A two-phase stepper motor with 1.8° steps needs the sheet that builds its 112 mm long stator, which is also the motor's outer body. Measured from the shaft's axis, it faces a rotor of 49.8 mm with 50 teeth across a 0.1 mm gap, and matches end castings 86 mm square with corners cut back to 29.5 mm, less 0.3 mm all round for a coating; M4 screws pass at (37.3, 23.5) and its quarter turns. Each coil has 25 turns of two 0.8 mm wires on 0.5 mm insulation, laid by a needle that needs a 2.6 mm lane, and the flux alternates at up to 1,417 Hz. Some 4.46 million sheets a year must come off the press as packs that hold together.

Alternating flux calls for thin electrical steel, here 0.5 mm M400-50A, and millions of sheets call for a progressive die. The rotor's sheet is stamped from the bore first, so that metal isn't wasted.

Eight poles carry six teeth each at the rotor's 7.2° pitch. Poles stand 45° apart, or 6.25 pitches, so each is a quarter pitch on from its neighbour and alternate poles form the two phases. The gaps between teeth are 2.1 mm wide at the bore and 1.2 mm deep; they narrow toward their floors, so the teeth thicken toward their roots and saturate later.

Poles are 10 mm wide and the yoke is 6.0 mm at the flats. The slot mouths are 2.6 mm for the needle. Screw holes of 4.5 mm leave 4 mm of yoke on their inner side. Four half-sheared 2 mm pegs on the diagonals, 40 mm from the axis, lock each sheet into the next. The bore is honed to 50 mm in the finished stack.

CAD program (build123d, mm):

```python
"""Stator lamination."""

from functools import cache
from math import cos, radians, sin, tan
from build123d import *

FRAME = 86
RELIEF, RELIEF_R, EDGE_R = 29.5, 5, 3
TIE_U = 37.3
TIE_V = 23.5
TIE_CLEAR = 4.5
SHEET, LOCK_D, LOCK_H, LOCK_GRIP = 0.5, 2, 0.25, 0.02  # half-sheared pegs, tight in the next sheet's pits
STATOR_LOCK_AT, ROTOR_LOCK_AT = 40, 17  # four a sheet, on the diagonals
BORE_D = 50
POLES = 8
POLE_TEETH = 6
TEETH = 50
POLE_W, SHOE, YOKE, SLOT_R = 10, 27.8, 36.7, 0.5
SLOT_MOUTH = 2.6  # the winding needle's lane, which stays this wide between the finished coils and parts the phases
GULLET_W, GULLET_DEPTH, GULLET_FLANK, GULLET_R = 2.1, 1.2, 20, 0.3  # the teeth widen toward their roots, which then saturate later
COAT = 0.3  # epoxy on the outside of the stack
TOOTH_PITCH, POLE_PITCH = 360 / TEETH, 360 / POLES
UP = (Align.CENTER, Align.CENTER, Align.MIN)


def turned(point, angle):
    x, y = point
    return x * cos(radians(angle)) - y * sin(radians(angle)), x * sin(radians(angle)) + y * cos(radians(angle))


def slope(height, angle):
    return height * tan(radians(angle))


QUARTERS = range(0, 360, 90)
LEFT_LOBES = [turned((TIE_U, TIE_V), a) for a in QUARTERS]
POLE_ANGLES = [k * POLE_PITCH - 90 for k in range(POLES)]
SLOT_ANGLES = [a + POLE_PITCH / 2 for a in POLE_ANGLES]
STATOR_GULLETS = [a + (k - POLE_TEETH / 2 + 1) * TOOTH_PITCH for a in POLE_ANGLES for k in range(POLE_TEETH - 1)]
STATOR_LOCKS, ROTOR_LOCKS = [[turned((radius, 0), a + 45) for a in QUARTERS] for radius in (STATOR_LOCK_AT, ROTOR_LOCK_AT)]


def frame_corners(inset=0):
    """The body's outline with its four reliefs, as corners (x, y, radius)."""
    side, wall = FRAME / 2 - inset, RELIEF - inset
    edge = EDGE_R - inset
    quarter = [(side, wall, edge), (wall, wall, RELIEF_R + inset), (wall, side, edge)]
    return [(*turned((x, y), a), r) for a in QUARTERS for x, y, r in quarter]


def rounded(corners, z=0):
    """A face through corners (x, y, radius) at height z."""
    anticlockwise = sum(a[0] * b[1] - a[1] * b[0] for a, b in zip(corners, corners[1:] + corners[:1])) > 0
    with BuildSketch(Plane.XY.offset(z)) as sketch:
        Polygon(*[c[:2] for c in (corners if anticlockwise else corners[::-1])], align=None)
        for radius in sorted({c[2] for c in corners} - {0}):
            spots = [Vector(x, y) for x, y, r in corners if r == radius]
            fillet([v for v in sketch.vertices() if any((Vector(v) - s).length < 1e-4 for s in spots)], radius)
    return sketch.sketch


def slot_corners(inset, tip):
    """One winding slot about +x, from the tip of one pole shoe round to the other, drawn inset from the iron."""
    half = POLE_PITCH / 2
    side = POLE_W / 2 + inset
    neck = (SHOE + inset - side * sin(radians(half))) / cos(radians(half))
    lower = [(SHOE + inset, -tip), turned((neck, side), -half), turned((YOKE - inset, side), -half)]
    return [*lower, ((YOKE - inset) / cos(radians(half)), 0), *[(x, -y) for x, y in reversed(lower)]]


def slot_punch():
    """The slot with its mouth, which opens into the bore."""
    tip, *bottom, other_tip = slot_corners(0, SLOT_MOUTH / 2)
    mouth = BORE_D / 2 - 1
    return [(mouth, tip[1], 0), (*tip, 0), *[(*c, SLOT_R) for c in bottom], (*other_tip, 0), (mouth, other_tip[1], 0)]


def gullet(radius, way, beyond=0.2):
    """The gap between two teeth on +x, cut outward (way 1) or inward (-1) from that radius. It begins a little beyond their tips."""
    mouth, floor = GULLET_W / 2 + slope(beyond, GULLET_FLANK), GULLET_W / 2 - slope(GULLET_DEPTH, GULLET_FLANK)
    start, end = radius - way * beyond, radius + way * GULLET_DEPTH
    return [(start, -way * mouth, 0), (end, -way * floor, GULLET_R), (end, way * floor, GULLET_R), (start, way * mouth, 0)]


@cache
def stator_sheet():
    with BuildPart() as part:
        with BuildSketch():
            add(rounded(frame_corners(COAT)))
            Circle(BORE_D / 2, mode=Mode.SUBTRACT)
            with PolarLocations(0, POLES, SLOT_ANGLES[0]):
                add(rounded(slot_punch()), mode=Mode.SUBTRACT)
            with Locations(*[Rot(0, 0, a) for a in STATOR_GULLETS]):
                add(rounded(gullet(BORE_D / 2, 1)), mode=Mode.SUBTRACT)
            with Locations(*LEFT_LOBES):
                Circle(TIE_CLEAR / 2, mode=Mode.SUBTRACT)
        extrude(amount=SHEET)
    return part.part


sheet = stator_sheet()
locks = STATOR_LOCKS

with BuildPart() as part:
    add(sheet)
    with Locations(*locks):
        Cylinder(LOCK_D / 2, LOCK_H, align=UP, mode=Mode.SUBTRACT)
        with Locations((0, 0, SHEET)):
            Cylinder((LOCK_D + LOCK_GRIP) / 2, LOCK_H, align=UP)

result = part.part
```
